- The part is the middle body of a servo motor: it holds the stator, joins the two end shields and sheds about 200 W.
- Datum: front joint face z = 0. The rear shield's joint is at z = 202.6.
- Stator: steel ring, 100.18 mm outside (+0.07/−0.03), from z = 27.8 to 180.3, inserted from the rear. It must stay tight at 115 °C and pass on 34.4 N m.
- A 3 mm pin, pointing in from below at z = 174.3 with its tip 48.85 from the axis, guides the stator.
- Front shield: spigot 98.97 × 6 with an O-ring; eight M4 screws at (±52, ±31) and (±31, ±52), reaching 7.3 deep; dowel at (−14, 52.8).
- Rear shield: spigot 99.97 × 6 with an O-ring; M4 screws at (±52, 31) and (±31, −52), reaching 8.5 deep; dowel at (14, 52.8). Both dowels are 3 mm.
- Four M8 bolts on a 130 circle, at 45°, are tightened from behind the front shield.
- Dusty air. 5,000 a year.

Nothing in the outline has to change along the length, so the housing is a sawn 6063-T6 extrusion, which also conducts heat well. It is 113.7 mm square. The corners are hollowed to R10 about the M8 bolts' axes, which leaves room for heads and tools. The thinnest wall round the bore, 5 mm, lies there.

The stator's seat is bored to 100 H7 (+0.035/0), so the ring is nominally 0.18 mm tight and is fitted with the housing hot. The smallest ring in the largest bore is 0.15 − 0.035 = 0.115 mm tight at 20 °C. At 115 °C aluminium outgrows steel by 100 × 95 × 11.4 × 10⁻⁶ = 0.108 mm, which leaves 0.007 mm. With a friction of 0.1, 34.4 N m needs about 0.003 mm. But the roughness of both surfaces flattens under the grip, which at Rz 6.3 µm each costs 0.8 × (0.0063 + 0.0063) = 0.010 mm, so this pair comes loose when hot and H7 misses the need. The seat must be bored to H6 (+0.022/0), which leaves 0.15 − 0.022 − 0.108 − 0.010 = 0.010 mm and makes no pair tighter than now. The front bore is 99 mm. The 0.5 mm step between them stops the stator at z = 27.8, and both bores can be cut from the rear in one setting, which keeps the two shields in line.

A 30° chamfer at each mouth leads the O-rings in. The M4 holes are drilled 13.5 mm deep and lie outside the O-rings, so they let no dust in. The left and right sides also have two flutes each, 3.35 mm deep.

The part in CadQuery (millimetres):

```python
"""Housing."""

import cadquery as cq
from math import cos, radians, sin, tan

SQUARE = 113.7
HALF = SQUARE / 2
TAP_DRILL = {3: 2.5, 4: 3.3, 8: 6.8}
DRILL_POINT = 140
TIE_FAR, TIE_NEAR = 52, 31
TIE_THREAD = 10.5
TIE_DRILL = 13.5
DOWEL_D, DOWEL_L, DOWEL_SIDE, DOWEL_UP = 3, 8, 14, 52.8
DOWEL_IN = 5
FLANGE_T = 12.2
HOUSING_L = 202.6
FLAT, CHANNEL_R, TOP_R, EDGE_R = 36, 10, 2.5, 0.6
FLUTE = [(HALF, 12.5), (53.5, 20.5), (53.5, 22), (HALF, 25.5)]
HOUSING_BORE = 100
FRONT_BORE = 99
MOUTH_CHAMFER, MOUTH_ANGLE = 1, 30  # lets the O-rings in
STACK_X = 40
STATOR_SHEET, STATOR_SHEETS = 0.5, 305
KEYING_IN = 6
STACK_L = STATOR_SHEETS * STATOR_SHEET
STACK_END_X = STACK_X + STACK_L
KEYING_X = STACK_END_X - KEYING_IN


def polar(r, angle):
    return r * cos(radians(angle)), r * sin(radians(angle))


def turned(x, y, angle):
    c, s = polar(1, angle)
    return x * c - y * s, x * s + y * c


def both_sides(half):
    return [*half, *((-x, y) for x, y in reversed(half))]


def lean(height, angle):
    return height * tan(radians(angle))


FRONT_TIES = [turned(TIE_FAR, side * TIE_NEAR, 90 * k) for k in range(4) for side in (1, -1)]
REAR_TIES = both_sides([(TIE_FAR, TIE_NEAR), (TIE_NEAR, -TIE_FAR)])
FRONT_DOWEL, REAR_DOWEL = (-DOWEL_SIDE, DOWEL_UP), (DOWEL_SIDE, DOWEL_UP)


def revolved(points):
    """Half a section through the z axis, from points (r, z), revolved."""
    return cq.Workplane("XZ").polyline(points).close().revolve(360, (0, 0, 0), (0, 1, 0))


def blind(d, depth, point=DRILL_POINT):
    """A blind hole that runs down from z = 0."""
    return revolved([(0, 0), (d / 2, 0), (d / 2, -depth), (0, -depth - lean(d / 2, 90 - point / 2))])


def tapped(d, thread, drill):
    """A tapped blind hole that runs down from z = 0."""
    return blind(TAP_DRILL[d], drill).union(cq.Workplane("XY").circle(d / 2).extrude(-thread))


def housing_outline():
    side = [(FLAT, HALF), (FLAT, FLAT), (HALF, FLAT), *reversed(FLUTE)]
    return both_sides([*side, *((x, -y) for x, y in reversed(side))])


front, r, flare = FRONT_BORE / 2, HOUSING_BORE / 2, lean(MOUTH_CHAMFER, MOUTH_ANGLE)
shoulder = STACK_X - FLANGE_T

housing = cq.Workplane("XY").polyline(housing_outline()).close().extrude(HOUSING_L)
# channels along the corners, then the edges of the top and bottom, then those of the sides
housing = housing.edges("|Z").filter(
    lambda e: abs(e.Center().x) < FLAT + 0.01 and abs(e.Center().y) < FLAT + 0.01
).fillet(CHANNEL_R)
housing = housing.edges("|Z").filter(lambda e: abs(e.Center().y) > HALF - 0.01).fillet(TOP_R)
housing = housing.edges("|Z").filter(lambda e: abs(e.Center().x) > 53).fillet(EDGE_R)

# spigot seat, the shoulder that stops the stator, and the stator's seat
housing = housing.cut(revolved([
    (0, 0), (front + flare, 0), (front, MOUTH_CHAMFER), (front, shoulder), (r, shoulder),
    (r, HOUSING_L - MOUTH_CHAMFER), (r + flare, HOUSING_L), (0, HOUSING_L),
]))

for z, flip, ties, dowel in ((0, 180, FRONT_TIES, FRONT_DOWEL), (HOUSING_L, 0, REAR_TIES, REAR_DOWEL)):
    tie_hole = tapped(4, TIE_THREAD, TIE_DRILL).rotate((0, 0, 0), (1, 0, 0), flip)
    for x, y in ties:
        housing = housing.cut(tie_hole.translate((x, y, z)))
    dowel_hole = blind(DOWEL_D, DOWEL_IN + 1).rotate((0, 0, 0), (1, 0, 0), flip)
    housing = housing.cut(dowel_hole.translate((*dowel, z)))

housing = housing.cut(
    cq.Workplane("XZ", origin=(0, -HALF, KEYING_X - FLANGE_T)).circle(DOWEL_D / 2).extrude(-DOWEL_L)
)

result = housing
```
